Six of these close the sides of a drone's electronics hub against splashes of farm chemicals, so 1,500 are needed a year. Each stands on a 3 mm floor plate, in two round-ended slots of 17 × 2.2 mm centred 45 mm either side of its middle, and is bedded in sealant; the roof lies 38 mm above the floor's upper face and carries a foam strip that should be squeezed from 2 to 1.3 mm. Metal blocks at both ends leave 151.8 mm between them at the wall's inner face, widening to 154.2 mm at its outer face, and hold the plates apart, so the wall carries no frame load.

With no load to carry, the wall can be light and needn't be metal. Phenolic laminate 2 mm thick stands damp, needs no finish and enters the 2.2 mm slots with room for sealant. It is a flat outline, so it is routed from sheet.

The wall is 36.7 mm high: the 38 mm gap less 1.3 mm of squeezed foam. At 151.4 mm long, with square ends, it leaves a wedge at each end for the sealant to close, 0.2 mm wide at the inner face and 1.4 mm at the outer.

Two tenons, 12 mm wide and 3 mm deep, end flush with the floor's underside. A router leaves a radius in their inner corners, here 1.2 mm, which makes each tenon 14.4 mm wide at the root. That still fits the 14.8 mm straight part of the slot, so the wall seats fully on the plate.

CAD program (CadQuery, mm):

```python
"""Side wall."""

import cadquery as cq

HUB_GAP = 38
BOTTOM_T = 3
WALL_T = 2
WALL_L = 151.4
TENON_AT, TENON_W, TENON_ROOT = 45, 12, 1.2
SEAL_SET = 1.3


def side_wall():
    """It stands on y = 0, with two tenons in the bottom plate."""
    wall = cq.Workplane("XY").box(WALL_L, HUB_GAP - SEAL_SET, WALL_T, centered=(True, False, False))
    tenons = (
        cq.Workplane("XY")
        .pushPoints([(-TENON_AT, -BOTTOM_T / 2), (TENON_AT, -BOTTOM_T / 2)])
        .rect(TENON_W, BOTTOM_T)
        .extrude(WALL_T)
    )
    return (
        wall.union(tenons)
        .edges("|Z")
        .edges(cq.selectors.BoxSelector((-WALL_L / 2 + 1, -1, -1), (WALL_L / 2 - 1, 1, WALL_T + 1)))
        .fillet(TENON_ROOT)
    )


result = side_wall()
```
